This part joins a pipette's thumb button to its volume spindle. Heights are from the spindle's shoulder, on which it sits.
- Spindle stub: 3.9 mm across, 11.5 mm long, cross-drilled 1.5 mm at 9.45 mm for a 10 mm spring pin.
- The lower end also stops on a nut at the smallest volume, through a 7.9 mm hole.
- A stop face at 4.25 mm lands on the floor round that hole, in an 11 mm bore; above, it passes a 10.7 mm bore.
- The knob slides 2 mm on this part: lowered, it turns freely; raised, it engages the clutch wheel and turns this part. Its bore is at least 6.5 mm, with a 6.1 mm ridge that snaps past a 4 × 1.2 mm O-ring at 24.25 mm.
- A clutch wheel sits on top, its underside at 32.05 mm, with a 1.6 mm deep pocket 4.06 mm across flats, held by a 2.2 × 9.5 mm tapping screw.
- Thumb force 40 N on the top; dial torque about 25 N·mm; 20,000 a year.

Thumb force comes in at the top and leaves at the stop face and the spindle's shoulder, and the dial's torque goes through to the pin. One moulded column does both. PA6-GF30 is strong enough for the thin stem and holds a tapping screw.

The collar is 10.5 mm across. That buries the 10 mm pin and gives the stop face a ring from 7.4 to 10.5 mm, loaded at no more than about 40 / (π × (5.25² − 3.95²)) = 1.1 MPa. The 7.4 mm spigot below it goes through the hole to the nut.

Above the collar the stem is 6.34 mm thick to guide the knob, then 5.6 mm. The O-ring's groove has a 4 mm floor, so the ring stands 6.4 mm across: it clears the bore, and only the ridge squeezes it. This is the weakest section, because the stem is cored: 40 / (π × (2² − 1.08²)) = 4.5 MPa.

The clutch wheel turns this part by two flats at the top, 4 mm apart, so the screw need not carry the torque.

CAD program (CadQuery, mm):

```python
"""Hub."""

import cadquery as cq

PLAY = 0.1
STROKE, BLOW_OUT, LEAD, TURNS = 15, 3, 0.5, 27.5
RING_T = 1.2
LEDGE_TOP = 81.3
STUB_D = 3.9
STUB_L = 11.5
NUT_Z = 74.5
NUT_H = 8
HUB_PIN_Z = 105.7
HUB_PIN_L = 10
HUB_FLAT = 4.95
HUB_Z = NUT_Z + NUT_H + TURNS * LEAD
KNOB_Z = 108.5
CLUTCH_Z = 128.3
CLUTCH_FLATS = 4
FLATS_H = 1.6
POST_R = 2.8
SNAP_Z = 120.5
PIN_D = 1.5

stop, collar, groove = LEDGE_TOP + BLOW_OUT + RING_T + STROKE - HUB_Z, KNOB_Z - 0.4 - HUB_Z, SNAP_Z - HUB_Z
top, bore, deep = CLUTCH_Z + FLATS_H - HUB_Z, (STUB_D + PLAY) / 2, STUB_L + 0.3

# it slips onto the spindle's stub and is pinned
hub = (
    cq.Workplane("XZ")
    .polyline([
        (bore, 0), (3.7, 0), (3.7, stop), (5.25, stop), (5.25, collar - 0.4), (4.85, collar), (3.17, collar), (3.17, collar + 8),
        (POST_R, collar + 9), (POST_R, top), (0.89, top), (0.81, top - 8), (1, top - 8), (1.5, deep), (bore, deep),
    ])
    .close()
    .revolve(360, (0, 0), (0, 1))
)

snap_groove = cq.Workplane("XY", origin=(0, 0, groove - 0.7)).circle(4).circle(2).extrude(1.4)
clutch_flats = (
    cq.Workplane("XY", origin=(0, 0, top - FLATS_H))
    .pushPoints([(0, side * (CLUTCH_FLATS / 2 + 1)) for side in (-1, 1)])
    .rect(6, 2)
    .extrude(FLATS_H)
)
pin_hole = cq.Workplane("YZ", origin=(0, 0, HUB_PIN_Z - HUB_Z)).circle(PIN_D / 2).extrude(HUB_PIN_L, both=True)
gate_flat = cq.Workplane("XY", origin=(0, HUB_FLAT + 1, stop)).rect(6, 2).extrude(collar - stop)  # a flat for the gate

result = hub.cut(snap_groove).cut(clutch_flats).cut(pin_hole).cut(gate_flat)
```
